A small solar car for schools has two side rails that carry its axles, cross strips, motor and panel posts. Positions are from the rail's middle (rearward positive), its top face and its inboard face.

- One part must serve on either side of the car.
- Axles: plain 2.0 mm wire, turning dry, at -40 and +30, 5 mm below the top. Each has a 4.4 mm sleeve just outboard of its hole.
- Cross strips lie on top. Their 2 mm screws enter at -70, +60 and +70, 5 mm outboard, with 4 mm left for thread. A 1.5 mm peg enters at +65.
- Motor holder on the inboard face: 2 mm screws pass through at -30 and +10, 5 mm below the top.
- A 5 x 5 mm post stands at 0, 5 mm outboard, held by a 2.3 x 10 screw from below. It brings a moment of 530 N mm, or about 900 when the car runs into a wall.
- Pupils rebuild with it: 2 mm screws and axles at 5 mm pitch.
- Stay within 11 mm outboard; fingers need the space beyond.
- 40,000 a year.

The rail needs a top for screws and a side for axles, so it is an angle, 10 x 10 x 2 and 150 mm long, with 29 holes at 5 mm pitch in each flange. That is too many to drill, so it is moulded in ABS, with pins for them.

It is the same end for end, so it suits either side. The side holes are 2.2 mm, for a dry axle. Those at 30 and 40 mm from the middle have a lead-in, and those at 10 mm open to 2.5 for the holder's second screw.

The top holes are 1.6 mm pilots. A 2 mm flange is too thin for 4 mm of thread, so bosses add 2.4 mm under the strips' screws. They and the post's boss block the side holes at 0, 60 and 70 mm to axles. At 5 mm a bare axle passes, but outboard there is no room for its sleeve or for a screw's 3.8 mm head: the post's boss reaches 3.9 mm from the middle. The post stands in a pocket 4 mm deep and 5.2 mm square. Its screw clamps it on a 1.5 mm floor. The walls keep it from turning and back it up in a knock; whether they bear the wall case is to be tested.

The model, in build123d:

```python
"""Rail. Perforated angle, the same end for end. Its top is z = 0 and its inboard face y = 0."""

import math
from build123d import *

PITCH = 5
WALL = 2
DRAFT = 0.5  # degrees, on the rail's walls and the pocket's
LEAD_IN = 0.3
ROOT_R = 0.5  # in the mouldings' inside corners
BEARING_D = 2.2  # an axle runs dry in it, at 0.2 MPa and 0.16 m/s at most
PILOT_D = 1.6  # the screws cut their own thread in it
RAIL_LEN, RAIL_SIDE, RAIL_HOLES = 150, 10, 29
BOSS_D, BOSS_H = 4.2, 2.4  # under the top flange, round the strips' screws
EAR_SLACK_D = 2.5  # the holder's second screw passes through it
STRIP_DRAFT = 2
TAB_LEN = 10
EAR_SPAN, EAR_SHIFT = 8 * PITCH, PITCH / 2  # the rear ear reaches past the post
POST_SIDE, POST_R = 5, 0.4
POST_CLEAR_D = 2.5
POCKET_DEPTH, POCKET_FLOOR = 4, 1.5
POCKET_PLAY = 0.2  # at the floor, for the scatter of the extruded post
POCKET_BOSS, POCKET_BEVEL = 7.8, 1.2  # under the rail's top flange
WHEELBASE = 14 * PITCH
FRONT_X, REAR_X = -WHEELBASE / 2, WHEELBASE / 2
RAIL_X = PITCH  # the middle of the rails, with the posts and the panel over it
MOTOR_X = REAR_X - 8.5 * PITCH
EARS = [EAR_SHIFT + way * EAR_SPAN / 2 for way in (-1, 1)]
SLACK_HOLE_X = MOTOR_X + EARS[1] - RAIL_X
STRIP_REACH = (RAIL_HOLES - 1) * PITCH / 2
POCKET_SIDE = POST_SIDE + POCKET_PLAY


def lean(height, degrees):
    """How far a drafted wall leans over its height."""
    return height * math.tan(math.radians(degrees))


def post_pocket():
    """The room for a post's end, from its floor at z = 0, with a lead-in at its mouth."""
    with BuildPart() as pocket:
        with BuildSketch():
            RectangleRounded(POCKET_SIDE, POCKET_SIDE, POST_R)
        extrude(amount=POCKET_DEPTH - LEAD_IN, taper=-DRAFT)
        extrude(pocket.faces().sort_by(Axis.Z)[-1], LEAD_IN, taper=-45)
    return pocket.part


slope = lean(RAIL_SIDE / 2, DRAFT)
with BuildPart() as rail:
    with BuildSketch(Plane.YZ) as section:
        Polygon((0, 0), (0, -RAIL_SIDE), (WALL - slope, -RAIL_SIDE), (WALL + lean(RAIL_SIDE / 2 - WALL, DRAFT), -WALL),
                (RAIL_SIDE - lean(WALL, DRAFT), -WALL), (RAIL_SIDE, 0), align=None)
        fillet(section.vertices().sort_by_distance((WALL, -WALL, 0))[0], ROOT_R)
    extrude(amount=RAIL_LEN / 2, both=True)
    draft(rail.faces().filter_by(Axis.X), Plane.XY, -DRAFT)
    # Bearing holes in the upright flange; those that take an axle have a lead-in
    with Locations(Plane.XZ * Location((0, -RAIL_SIDE / 2))):
        with GridLocations(PITCH, 0, RAIL_HOLES, 1):
            Hole(BEARING_D / 2)
        with Locations([(way * (x - RAIL_X), 0) for x in (FRONT_X, REAR_X) for way in (-1, 1)]):
            CounterSinkHole(BEARING_D / 2, BEARING_D / 2 + LEAD_IN, counter_sink_angle=90)
        with GridLocations(2 * SLACK_HOLE_X, 0, 2, 1):
            Hole(EAR_SLACK_D / 2)
    # Bosses give the strips' screws two diameters of thread, and cover their points
    with BuildSketch(Plane.XY.offset(-WALL)):
        with Locations([(way * (STRIP_REACH - x), RAIL_SIDE / 2) for x in (0, TAB_LEN) for way in (-1, 1)]):
            Circle(BOSS_D / 2)
            Rectangle(BOSS_D, RAIL_SIDE / 2 - WALL + LEAD_IN, align=(Align.CENTER, Align.MAX))
    extrude(amount=-BOSS_H, taper=STRIP_DRAFT)
    # The post stands in a pocket, in a boss under the middle of the flange
    with BuildSketch(Plane.XY.offset(-WALL)):
        with Locations((0, (RAIL_SIDE + POCKET_BOSS) / 2)):
            Rectangle(POCKET_BOSS, (RAIL_SIDE + POCKET_BOSS) / 2 - WALL + LEAD_IN / 2, align=(Align.CENTER, Align.MAX))
    extrude(amount=WALL - POCKET_DEPTH - POCKET_FLOOR, taper=2 * DRAFT)
    underside = -POCKET_DEPTH - POCKET_FLOOR
    chamfer(rail.edges().filter_by(Axis.X).sort_by_distance((0, RAIL_SIDE, underside - WALL))[0], POCKET_BEVEL)
    # Pilot holes in the top flange; the middle one lets the post's screw through the pocket's floor
    with Locations((0, RAIL_SIDE / 2, 0)):
        with GridLocations(PITCH, 0, RAIL_HOLES, 1):
            Hole(PILOT_D / 2)
        Hole(POST_CLEAR_D / 2)
        with Locations((0, 0, -POCKET_DEPTH)):
            add(post_pocket(), mode=Mode.SUBTRACT)

result = rail.part
```
